- The visible lid on a robotic mower's body shell. It hides the shell's screws and must come off by hand for service, without tools.
- Datum: ground under the drive axle's middle; x forward, y left, z up; mm.
- Shell deck below: z 174 at (100, 0), 210 at (−6, ±130), 205 at (−230, ±50).
- Six pockets in the deck, floors 3 thick: (128, ±50) at z 148, (−50, ±88) at z 190, (−204, ±66) at z 191. Each has a slot 16.8 × 3.7 along x, from 2.4 inboard of that point to 1.3 outboard, with a fixed catch 7 wide that stands 1 into it on its outer side.
- A trim ring is bonded into the cover's opening and reaches 2 mm below its surface there. Its outline: (92, 0), (85, ±28), (59, ±53), (9, ±63), (−70, ±66), (−140, ±64), (−195, ±56), (−226, ±37), (−240, 0).
- Room: x −285 to 165, y ±152, z up to 225.
- Sun, rain, knocks in transit; 100,000 a year.

Hand removal rules out screws, so six tabs stand on the pocket floors and snap through the slots. Each tab is 16 mm wide and about 2 thick, with a window 8 mm wide that drops over the catch and overlaps it by 0.6 mm. The window's sill slopes by 60° from level. At 30° it would slip only where friction is under tan 30° = 0.58, and ASA on ASA has about 0.6 to 0.8: the tabs would lock, and a hard pull would break them. At 60° it slips at any friction under tan 60° = 1.73. It falls 1 mm across the overlap; the stiffest tabs, at (−50, ±88), let go at about 100 N each, and the others at less. The slope starts 0.4 mm inboard of the catch, since a tab can stand up to 0.3 mm further out in its slot, where a level sill would hang on the catch.

The skin is 2.6 mm ASA, injection moulded, since it lies in full sun. It follows the deck 7.5 mm above it, so it rises in a hump at each side. Its edge turns down to 4.4 mm deep, which stiffens the rim.

Round the opening a ledge, 2.1 mm below the surface, takes the ring with 0.1 mm for glue. The opening is 0.65 mm larger than the ring all round, so that the stub of the ring's moulding gate doesn't hold it off its seat. Two side slides in the mould pierce the tab windows.

CAD program (CadQuery, mm):

```python
"""Top cover. The light grey cover with a hump over each wheel. Six tabs stand on the deck's pockets and snap in their slots."""

import math
import cadquery as cq

WALL = 3
COVER_EDGE = ((159, 0), (152, 54), (132, 95), (102, 123), (54, 141), (0, 147), (-50, 146), (-85, 140), (-113, 131), (-161, 120), (-217, 100), (-256, 67), (-274, 33), (-279, 0))
RING_OUTSIDE = ((92, 0), (85, 28), (59, 53), (9, 63), (-70, 66), (-140, 64), (-195, 56), (-226, 37), (-240, 0))
SPINE = ((-290, 213), (-230, 216), (-150, 216), (-60, 211), (30, 200), (100, 181), (160, 151))
CROWN = ((-290, 12), (-180, 18), (-70, 22), (60, 24), (160, 7))  # the back's fall at y = 100
HUMP_X, HUMP_Y, HUMP_Z, HUMP_R, HUMP_FALL, HUMP_BLEND = -6, 145, 217, 112, 31, 20  # HUMP_FALL: 70 inboard
FOCUS_X, FOCUS_RUN, SPOKES = -85, 110, 72  # all outlines are read along the same fan of spokes
GLUE_GAP, GATE_GAP = 0.1, 0.65  # GATE_GAP: round the trim ring, so that the stub of its gate has room
COVER_WALL = 2.6
COVER_RIM = 4.4
RING_WALL = 2
RING_LEDGE = 6
TABS = ((128, 50, 148), (-50, 88, 190), (-204, 66, 191))  # x, y and pocket floor of the cover's snap tabs
TAB_WIDTH, TAB_THICK, TAB_WINDOW, TAB_CATCH, TAB_TIP, TAB_PLAY = 16, 2.2, 8, 0.6, 5.5, 0.3


def polar(radius, angle):
    return radius * math.cos(math.radians(angle)), radius * math.sin(math.radians(angle))


def paired(places):
    """Each place on the left side, and its twin on the right."""
    return [(x, side * y, *rest) for x, y, *rest in places for side in (1, -1)]


def pad(x, y, length, width, z0, z1, draft):
    """A rib or block, length x width at z0, that narrows toward z1."""
    return cq.Workplane("XY", origin=(x, y, z0)).rect(length, width).extrude(z1 - z0, taper=draft)


def lengthwise(x, length, corners):
    """A prism along x, from its corners (y, z)."""
    return cq.Workplane("YZ", origin=(x - length / 2, 0, 0)).polyline(corners).close().extrude(length)


def curve(rows, level=False):
    """A smooth cubic through rows (t, value); level: flat at both ends."""
    ts, values = zip(*rows)
    steps = [b - a for a, b in zip(ts, ts[1:])]
    rates = [(b - a) / h for a, b, h in zip(values, values[1:], steps)]
    slopes = [0.0] * len(ts)
    for _ in range(40):
        for i in range(1, len(steps)):
            slopes[i] = (steps[i] * (3 * rates[i - 1] - slopes[i - 1]) + steps[i - 1] * (3 * rates[i] - slopes[i + 1])) / (2 * (steps[i - 1] + steps[i]))
        if not level:
            slopes[0], slopes[-1] = (3 * rates[0] - slopes[1]) / 2, (3 * rates[-1] - slopes[-2]) / 2

    def at(t):
        i = min(max(sum(start <= t for start in ts) - 1, 0), len(steps) - 1)
        u = (t - ts[i]) / steps[i]
        return (1 - u) ** 2 * ((1 + 2 * u) * values[i] + u * steps[i] * slopes[i]) + u * u * ((3 - 2 * u) * values[i + 1] + (u - 1) * steps[i] * slopes[i + 1])

    return at


def solve(function, low, high):
    """Where a rising function passes zero."""
    for _ in range(40):
        middle = (low + high) / 2
        low, high = (low, middle) if function(middle) > 0 else (middle, high)
    return low


FAN = [180 * k / SPOKES for k in range(SPOKES + 1)]


def on_spoke(angle, reach, z=0):
    x, y = polar(reach, angle)
    return cq.Vector(FOCUS_X + polar(FOCUS_RUN, angle)[0] + x, y, z)


def outline(rows):
    """How far an outline lies out along each spoke."""
    angles = [solve(lambda a: a - math.degrees(math.atan2(y, x - on_spoke(a, 0).x)), 0, 180) for x, y in rows]
    return curve([(a, (cq.Vector(x, y, 0) - on_spoke(a, 0)).Length) for a, (x, y) in zip(angles, rows)], level=True)


cover_edge, ring_outside = outline(COVER_EDGE), outline(RING_OUTSIDE)
spine = curve(SPINE)
crown = curve(CROWN)


def top(x, y):
    """Height of the top cover: a crowned back that blends into a hump over each wheel."""
    back = spine(x) - crown(x) * (y / 100) ** 2
    hump = HUMP_Z - (x - HUMP_X) ** 2 / (2 * HUMP_R) - HUMP_FALL * ((HUMP_Y - abs(y)) / 70) ** 2
    return (back + hump + math.hypot(back - hump, HUMP_BLEND)) / 2


def under_top(angle, reach, depth=0):
    """A profile point (reach, z) that lies depth under the cover's top."""
    point = on_spoke(angle, reach)
    return reach, top(point.x, point.y) - depth


def hoop(points):
    """The two edges of a closed line through the left half's points and their mirror images."""
    twins = [cq.Vector(p.x, -p.y, p.z) for p in points]
    return [
        cq.Edge.makeSpline(
            run,
            tangents=[cq.Vector(0, run[1].y, 0), cq.Vector(0, -run[-2].y, 0)],
            parameters=[float(k) for k in range(len(run))],
            scale=False,
        )
        for run in (points, twins[::-1])
    ]


def skin(edges):
    """The smooth face through a row of edges."""
    return cq.Solid.makeLoft([cq.Wire.assembleEdges([edge]) for edge in edges]).Faces()[0]


def skinned(profile, capped=True):
    """A solid from profile(angle): a chain of bands, each a list of (reach, z) that is lofted smooth. The chain closes on itself, or ends in two flat caps."""
    profiles = [profile(angle) for angle in FAN]
    bands = [[hoop([on_spoke(angle, *p[b][k]) for angle, p in zip(FAN, profiles)]) for k in range(len(band))] for b, band in enumerate(profiles[0])]
    faces = [skin(edges) for band in bands for edges in zip(*band)]
    if capped:
        faces += [cq.Face.makeFromWires(cq.Wire.assembleEdges(edges)) for edges in (bands[0][0], bands[-1][-1])]
    return cq.Solid.makeSolid(cq.Shell.makeShell(faces))


def between(a, b, share):
    return tuple(p + (q - p) * share for p, q in zip(a, b))


def bend(start, corner, end, count=4):
    """A band that rounds the corner."""
    return [between(between(start, corner, k / count), between(corner, end, k / count), k / count) for k in range(count + 1)]


def chained(*bands):
    """The bands, with straight ones put in where they don't meet."""
    chain = []
    for band in bands:
        if chain and math.dist(chain[-1][-1], band[0]) > 1e-6:
            chain.append([chain[-1][-1], band[0]])
        chain.append(band)
    return [band for band in chain if len(band) > 1]


def cover_profile(angle):
    edge, seat = cover_edge(angle), ring_outside(angle) + GATE_GAP
    at = lambda reach, depth: under_top(angle, reach, depth)
    sheet = lambda start, end, depth: [at(start + (end - start) * k / 8, depth) for k in range(9)]
    rim = at(edge, 0)[1]
    ledge, ledge_under = RING_WALL + GLUE_GAP, RING_WALL + GLUE_GAP + 2.1
    return chained(sheet(seat, edge - 4, 0), bend(at(edge - 4, 0), (edge, rim), (edge, rim - 3)), [(edge, rim - COVER_RIM)], [(edge - 2, rim - COVER_RIM)], sheet(edge - 5, seat + 5, COVER_WALL),
                   [at(seat + 2, ledge_under), at(seat - RING_LEDGE, ledge_under)], [at(seat - RING_LEDGE, ledge), at(seat - 0.1, ledge)], [at(seat, 0)])


def cover_tabs():
    """The snap tabs, which reach up to the middle of the cover's wall."""

    def profile(angle):
        edge, seat = cover_edge(angle) - 4, ring_outside(angle) + 3
        return chained([(edge, 120)], [under_top(angle, edge + (seat - edge) * k / 8, COVER_WALL / 2) for k in range(9)], [(seat - 25, 205)])

    def tab(x, y, floor):
        side, tip = math.copysign(1, y), floor - WALL - TAB_TIP
        lead_in = lengthwise(x, TAB_WIDTH + 2, [(y, tip), (y + side * 1.5, tip), (y + side * 1.5, tip + 6)])
        tongue = pad(x, y, TAB_WIDTH, TAB_THICK - 0.18, floor, tip, draft=2).cut(lead_in)
        return pad(x, y, TAB_WIDTH + 6.6, TAB_THICK + 0.4, floor + 30, floor, draft=0.55).union(tongue)

    under = skinned(profile)
    return [tab(*place).intersect(cq.Workplane(obj=under)) for place in paired(TABS)]


def tab_window(x, y, floor, reach=4):
    """Its sill slopes by 60 degrees from level, starting 0.4 inboard of the catch, so that a firm pull frees the tab."""
    side, sill, nose = math.copysign(1, y), floor - WALL - TAB_PLAY, TAB_THICK / 2 - TAB_CATCH - 0.2
    corners = [(-2, sill + 0.7), (nose - 0.4, sill + 0.7), (nose + 0.85, sill - 1.47), (reach, sill - 1.47), (reach, floor + 0.6), (-2, floor + 0.6)]
    return lengthwise(x, TAB_WINDOW, [(y + side * out, z) for out, z in corners])


cover = cq.Workplane(obj=skinned(cover_profile, capped=False))
for tab in cover_tabs():
    cover = cover.union(tab)
for place in paired(TABS):
    cover = cover.cut(tab_window(*place))

result = cover
```
